Please design the case of a diode-thyristor module, 10,000 a year. It stands on an earthed base in a closed cabinet, holds silicone gel, insulates for 4,000 V and takes 9 N·m from any M8 terminal.

Sizes in mm from the sink face's middle, x lengthwise:
- Base: 92 x 50, top z 8; M5 screws (±40, ±19); locating holes 3.3 wide, (-16.5, 20) and (16.5, -20).
- Stacks, x ±16.5: 32 ceramics on 27 pedestals, from z 9.5; M4 clamp screws x ±4 and ±29, y ±15.5; earthed plates from z 29.55.
- Anode link (terminal 1): 19 wide, underside z 10.5, rising inside x -42, leaving at z 29.5 over an M8 nut, x -60; edge notches 2.6 wide and 2.2 deep, x -50.5.
- Cathode straps: 15 x 2.5, rising outside y 18 (x 16.5) and -18 (x -16.5); opposite the riser, a toe 5 wide reaches y -20.5 and 20.5 respectively.
- Cover: rests at z 45.5, lip 3 deep; tongue 22 x 2 in the end wall, x -46.7, down to z 32.3.
- Seals: silicone adhesive between case and base, epoxy round the link and the tongue in the end wall.
- Four 2.8 x 0.8 blades: x 41.5, pitch 6, plugged from above.

The case must insulate, locate and resist terminal torque, but carry no clamp force. I injection mould it in flame-retardant PBT with 30% glass, round the four blades. Draft on both sides thins the 2 mm walls to about 1.4 mm at the rim.

A 1.2 mm floor lies between link and base and reaches under the ceramics. Chimneys insulate the eight clamp screws and centre the ceramics with 0.2 mm play. They stop 1 mm below the plates, so creep in the housing cannot slacken the stacks. Lower ribs guide the straps.

A hexagon pocket 7 mm deep stops the anode nut turning. Two dowels 51.9 mm apart pass the torque to the base: 9 N·m / 0.05186 m = 174 N each, or 25 MPa on the smaller one's 7.1 mm². That one is flatted to 2.7 mm along the line between them, so moulding shrinkage cannot jam it. The side walls curve inward to clear the M5 screws.

The model, in build123d:

```python
"""Housing."""

from math import atan2, degrees, radians, tan
from build123d import *

BASE_L, WIDTH, BASE_T = 92, 50, 8
MOUNT_X = 40
MOUNT_Y = 19
PEDESTAL_D = 27
PEDESTAL_H = 1.5
DOWEL_Y = 20
DOWEL_D = 3.2
DOWEL_FLATS = 2.7
DOWEL_H = 2.5
STACK_X = 16.5
CLAMP_X = 12.5
CLAMP_Y = 15.5
CERAMIC_T = 1
LAP = 0.05
DISC_T = 1
SILICON_T = 0.5
PRESSER_T = 5.5
THRUST_T = 2
BELLEVILLE_H = 2.1
FLOOR_T, FLOOR_PLAY, CHIMNEY_D, CHIMNEY_BORE, CHIMNEY_TIE, CHIMNEY_GAP = 1.2, 0.3, 7.4, 4.9, 5.5, 1
GUIDE_Y, GUIDE_T, GUIDE_H, GUIDE_PLAY = 17.5, 1.5, 13, 0.2
COPPER_T = 2.5
RISER_Y = 18
RISER_W = 15
TOE_W = 5
PAD_X, PAD_Z, PAD_W, NOTCH_X, NOTCH_W, NOTCH_DEPTH = -60, 32, 19, -50.5, 2.6, 2.2
LINK_RISER_X, BED, PEG_PLAY = -42, 0.4, 0.3  # BED: room under terminal 1 for the scatter of its bends
POCKET_AF = 13.4
POCKET_DEPTH = 7
WELL_D = 9
WELL_DEPTH = 11
DRAFT, WALL, BOSS_WALL, CORNER_R = 0.5, 2, 1.6, 0.8
BODY_X, NECK_Y, NOSE_X, POST_X, SHROUD_X, RIM_Z = 34.5, 13.2, -69.5, -49.7, 45.8, 45.5
LEDGE_ROOT_Z, LEDGE_TIP_Z, CHEEK_Z, CHANNEL_W, NOSE_R, KEYWAY = 13.5, 17, 31, 19.4, 2, 0.9
ROOM_X, DUCT_Y = 33, 12.5
SOCKET_X, SOCKET_Y, SOCKET_L, SOCKET_W, SOCKET_DEPTH, SOCKET_FLOOR = 41.2, 6, 6.4, 10.5, 10, 2.5
COVER_X = -48
TONGUE_W = 22
TONGUE_GAP = 0.3
TAB_X, TAB_W, TAB_T, TAB_H, TAB_PITCH, TAB_HOLE, TAB_DETENT = 41.5, 2.8, 0.8, 9.5, 6, 1.2, 7.8
TAB_TAIL, TAB_EYE, TAB_SHOULDER_W, TAB_SHOULDER_H = 18, 16.5, 4.4, 1.3
CERAMIC_Z = BASE_T + PEDESTAL_H
LINK_Z = CERAMIC_Z + CERAMIC_T - LAP
ANODE_Z = LINK_Z + COPPER_T - LAP
SILICON_Z = ANODE_Z + DISC_T
CATHODE_Z = SILICON_Z + SILICON_T
PADDLE_Z = CATHODE_Z + DISC_T - LAP
PRESSER_Z = PADDLE_Z + COPPER_T
THRUST_Z = PRESSER_Z + PRESSER_T
BELLEVILLE_Z = THRUST_Z + THRUST_T
PLATE_Z = BELLEVILLE_Z + 2 * BELLEVILLE_H
CHIMNEY_H = PLATE_Z - CHIMNEY_GAP - BASE_T
SOCKET_Z = RIM_Z - SOCKET_DEPTH
LEDGE_Z = PAD_Z - COPPER_T - BED
TAIL_OFFSET = (TAB_W - TAB_SHOULDER_W) / 2
STACKS = [(-STACK_X, 0), (STACK_X, 0)]
CLAMPS = [(x + i * CLAMP_X, j * CLAMP_Y) for x, _ in STACKS for i in (-1, 1) for j in (-1, 1)]
DOWELS = [(-STACK_X, DOWEL_Y), (STACK_X, -DOWEL_Y)]
TABS = [(TAB_X, (k - 1.5) * TAB_PITCH) for k in range(4)]
TAB_PLACES = [Pos(x, y, SOCKET_Z) * Rot(X=90) for x, y in TABS]
NOTCHES = [(NOTCH_X, -PAD_W / 2), (NOTCH_X, PAD_W / 2)]
FROM_LEFT, FROM_FRONT = (Align.MIN, Align.CENTER), (Align.CENTER, Align.MIN)


def level(z):
    return Plane.XY.offset(z)


def case_plan(inset, left, right):
    """The body with its necks from left to right, hollowed round the mounting screws."""
    with BuildSketch() as plan:
        Rectangle(2 * (BODY_X - inset), WIDTH - 2 * inset)
        with Locations((left, 0)):
            Rectangle(right - left, 2 * (NECK_Y - inset), align=FROM_LEFT)
        fillet([v for v in plan.vertices() if abs(v.X) <= BODY_X and abs(v.Y) <= NECK_Y], MOUNT_Y - NECK_Y + inset)
    return plan.sketch


def inner_plan(inset):
    return case_plan(inset, inset - BASE_L / 2, SHROUD_X - inset)


def room_plan(inset):
    """The room that is open to the cover."""
    with BuildSketch() as plan:
        add(inner_plan(inset))
        split(bisect_by=Plane.YZ.offset(ROOM_X + WALL - inset), keep=Keep.BOTTOM)
        fillet(plan.vertices().group_by(Axis.X)[0] + [v for v in plan.vertices() if abs(v.Y) > WIDTH / 2 - inset - 0.1], CORNER_R)
    return plan.sketch


def make_room():
    with BuildPart() as room:
        with BuildSketch(level(BASE_T + FLOOR_T)):
            add(room_plan(WALL))
        extrude(amount=RIM_Z - BASE_T - FLOOR_T, taper=-DRAFT)
    return room.part


def make_undersides(beyond=1):
    # The housing's slope under the ledge, and its hollows in the ledge and under the shroud
    with BuildPart() as hollow:
        with BuildSketch(Plane.XZ):
            root = -BASE_L / 2 - (LEDGE_ROOT_Z - BASE_T) * tan(radians(3))
            Polygon((-BASE_L / 2, BASE_T), (root, LEDGE_ROOT_Z), (NOSE_X, LEDGE_TIP_Z),
                    (NOSE_X - beyond, LEDGE_TIP_Z), (NOSE_X - beyond, BASE_T), align=None)
        extrude(amount=WIDTH / 2 + beyond, both=True)
        with BuildSketch(level(LEDGE_ROOT_Z)):
            with Locations((NOSE_X + WALL, 0)):
                Rectangle(root - NOSE_X - WALL, 2 * (NECK_Y - WALL), align=FROM_LEFT)
        extrude(amount=LEDGE_Z - WALL - LEDGE_ROOT_Z, taper=DRAFT)
        mouth = ROOM_X - 1
        for length, top in ((SHROUD_X - mouth, SOCKET_Z - SOCKET_FLOOR), (SOCKET_X - SOCKET_L / 2 - KEYWAY - WALL - mouth, RIM_Z - WALL)):
            with BuildSketch(level(BASE_T)):
                add(inner_plan(WALL))
                with Locations((mouth, 0)):
                    Rectangle(length, 2 * DUCT_Y, align=FROM_LEFT, mode=Mode.INTERSECT)
            extrude(amount=top - BASE_T, taper=DRAFT)
    return hollow.part


def make_bores():
    # Of the chimneys, narrowest at the top
    with BuildPart() as bores:
        with BuildSketch(level(BASE_T)):
            with Locations(*CLAMPS):
                Circle(CHIMNEY_BORE / 2)
        extrude(amount=CHIMNEY_H, taper=DRAFT)
    return bores.part


def make_nut_boss(top):
    """The wall round a nut pocket and its well."""
    with BuildPart() as boss:
        with BuildSketch(level(top - WALL)):
            RegularPolygon(POCKET_AF / 2 + BOSS_WALL, 6, major_radius=False, rotation=30)
        extrude(amount=-(POCKET_DEPTH + BOSS_WALL - WALL), taper=DRAFT)
        with BuildSketch(level(top - WALL)):
            Circle(WELL_D / 2 + BOSS_WALL)
        extrude(amount=-(WELL_DEPTH + BOSS_WALL - WALL), taper=DRAFT)
    return boss.part


def make_nut_pocket(top):
    """A hexagon that stops the nut turning, and a blind well for the screw's tip."""
    with BuildPart() as pocket:
        with BuildSketch(level(top)) as hexagon:
            RegularPolygon(POCKET_AF / 2, 6, major_radius=False, rotation=30)
            fillet(hexagon.vertices(), CORNER_R)
        extrude(amount=-POCKET_DEPTH, taper=DRAFT)
        with BuildSketch(level(top)):
            Circle(WELL_D / 2)
        extrude(amount=-WELL_DEPTH, taper=DRAFT)
    return pocket.part


def make_tongue(gap=0):
    # The cover's tongue, which stands on terminal 1; with its gap, the grooves for it in the end wall
    with BuildPart() as tongue:
        with BuildSketch(level(RIM_Z)):
            with Locations((COVER_X + TONGUE_GAP + WALL / 2, 0)):
                Rectangle(WALL + 2 * gap, TONGUE_W + 2 * gap)
        extrude(amount=(LEDGE_Z if gap else PAD_Z + TONGUE_GAP) - RIM_Z, taper=DRAFT)
    return tongue.part


def make_channel():
    """The way of terminal 1 along the ledge and through the end wall."""
    with BuildPart() as channel:
        with BuildSketch(level(LEDGE_Z)):
            with Locations((NOSE_X, 0)):
                Rectangle(LINK_RISER_X - NOSE_X, CHANNEL_W, align=FROM_LEFT)
        extrude(amount=RIM_Z - LEDGE_Z, taper=-DRAFT)
        add(make_tongue(TONGUE_GAP))
    return channel.part


def make_control_tab():
    """Blade along +y from the pocket's floor, in which its shoulder is embedded. The tail reaches down into the hollow under the shroud."""
    with BuildPart() as tab:
        with BuildSketch() as outline:
            with Locations((0, -SOCKET_FLOOR / 2)):
                Rectangle(TAB_SHOULDER_W, TAB_SHOULDER_H)
                Rectangle(TAB_W, TAB_H + SOCKET_FLOOR / 2, align=FROM_FRONT)
            with Locations((TAIL_OFFSET, -TAB_TAIL)):
                Rectangle(TAB_W, TAB_TAIL - SOCKET_FLOOR / 2, align=FROM_FRONT)
            ends = outline.vertices().group_by(Axis.Y)
            chamfer(ends[0] + ends[-1], 0.6)
            with Locations((0, TAB_DETENT), (TAIL_OFFSET, -TAB_EYE)):
                Circle(TAB_HOLE / 2, mode=Mode.SUBTRACT)
        extrude(amount=TAB_T / 2, both=True)
    return tab.part


with BuildPart() as housing:
    with BuildSketch(level(BASE_T)) as foot:
        add(case_plan(0, NOSE_X, SHROUD_X))
        fillet(foot.vertices().group_by(Axis.X)[0], NOSE_R)
        fillet([v for v in foot.vertices() if v.X > SHROUD_X - 1 or abs(v.Y) > WIDTH / 2 - 1], CORNER_R)
    extrude(amount=RIM_Z - BASE_T, taper=DRAFT)
    add(make_room(), mode=Mode.SUBTRACT)

    # Chimneys insulate the clamp screws and centre the stacks; they end short of the clamp plates, and take none of their force.
    # The middle ribs centre the link
    with BuildSketch(level(BASE_T)):
        x, wall_y = STACK_X + CLAMP_X, WIDTH / 2 - WALL / 2
        with Locations(Location((x, CLAMP_Y), degrees(atan2(MOUNT_Y - CLAMP_Y, MOUNT_X - x)))):
            Circle(CHIMNEY_D / 2)
            Rectangle(CHIMNEY_TIE, CHIMNEY_D, align=FROM_LEFT)
        with Locations((0, CLAMP_Y)):
            SlotCenterToCenter(2 * (STACK_X - CLAMP_X), CHIMNEY_D)
        with Locations((0, CHANNEL_W / 2)):
            Rectangle(BOSS_WALL, wall_y - CHANNEL_W / 2, align=FROM_FRONT)
        mirror(about=Plane.YZ)
        mirror(about=Plane.XZ)
    extrude(amount=CHIMNEY_H, taper=DRAFT)

    # Three ribs at its riser and three at its toe centre each strap; webs tie the first to the chimneys
    with BuildSketch(level(BASE_T)):
        for x, turn, width in [(STACK_X, 0, RISER_W), (-STACK_X, 0, TOE_W), (-STACK_X, 180, RISER_W), (STACK_X, 180, TOE_W)]:
            side, back = width / 2 + GUIDE_PLAY + GUIDE_T / 2, RISER_Y + COPPER_T + GUIDE_PLAY
            with Locations(Location((x, 0), turn)):
                with Locations((-side, GUIDE_Y), (side, GUIDE_Y)):
                    Rectangle(GUIDE_T, wall_y - GUIDE_Y, align=FROM_FRONT)
                with Locations((0, back)):
                    Rectangle(GUIDE_T, wall_y - back, align=FROM_FRONT)
        side = RISER_W / 2 + GUIDE_PLAY + GUIDE_T
        with PolarLocations(STACK_X, 2):
            with Locations((-side, CLAMP_Y), (side, CLAMP_Y)):
                Rectangle(2 * GUIDE_T, 2 * GUIDE_T, align=FROM_FRONT)
    extrude(amount=GUIDE_H, taper=DRAFT)
    add([make_undersides(), make_bores()], mode=Mode.SUBTRACT)

    # The floor lies between link and base, and reaches under the ceramics. A round and a flatted dowel take the terminals' torque
    with BuildSketch(level(BASE_T)):
        with Locations(*STACKS):
            Circle(PEDESTAL_D / 2 + FLOOR_PLAY)
    extrude(amount=FLOOR_T, mode=Mode.SUBTRACT)
    with BuildSketch(level(BASE_T)):
        with Locations(DOWELS[0]):
            Circle(DOWEL_D / 2)
        with Locations(DOWELS[1]):
            SlotOverall(DOWEL_D, DOWEL_FLATS, rotation=degrees(atan2(STACK_X, DOWEL_Y)))
    extrude(amount=-DOWEL_H)

    # Ledge of terminal 1, with a channel for the pad that runs on through the end wall, and pegs in the pad's notches
    with BuildSketch(level(CHEEK_Z)):
        with Locations((POST_X, 0)):
            Rectangle(POST_X - NOSE_X, WIDTH, align=(Align.MAX, Align.CENTER))
    extrude(amount=RIM_Z - CHEEK_Z, taper=-DRAFT, mode=Mode.SUBTRACT)
    add(make_channel(), mode=Mode.SUBTRACT)
    fillet([e for e in housing.edges() if abs(e.center().X - POST_X) < 0.2 and abs(e.center().Y) < PAD_W / 2 + 1 and CHEEK_Z < e.center().Z < RIM_Z - 1], CORNER_R)
    with BuildSketch(level(LEDGE_Z)):
        with Locations(*NOTCHES):
            SlotOverall(2 * (NOTCH_DEPTH - PEG_PLAY), NOTCH_W - 2 * PEG_PLAY, rotation=90)
    extrude(amount=CHEEK_Z - LEDGE_Z, taper=DRAFT)
    with Locations((PAD_X, 0)):
        add(make_nut_boss(LEDGE_Z))
        add(make_nut_pocket(LEDGE_Z), mode=Mode.SUBTRACT)

    # Shroud: two plug pockets, each with a keyway down to its floor at the outer tab; the tabs are moulded in
    with BuildSketch(level(RIM_Z)):
        with Locations((SOCKET_X, -SOCKET_Y), (SOCKET_X, SOCKET_Y)):
            Rectangle(SOCKET_L, SOCKET_W)
        with Locations(*[(SOCKET_X - SOCKET_L / 2, y) for _, y in TABS[::3]]):
            RegularPolygon(KEYWAY, 4)
    extrude(amount=-SOCKET_DEPTH, taper=DRAFT, mode=Mode.SUBTRACT)
    with Locations(*TAB_PLACES):
        add(make_control_tab(), mode=Mode.SUBTRACT)

result = housing.part
```
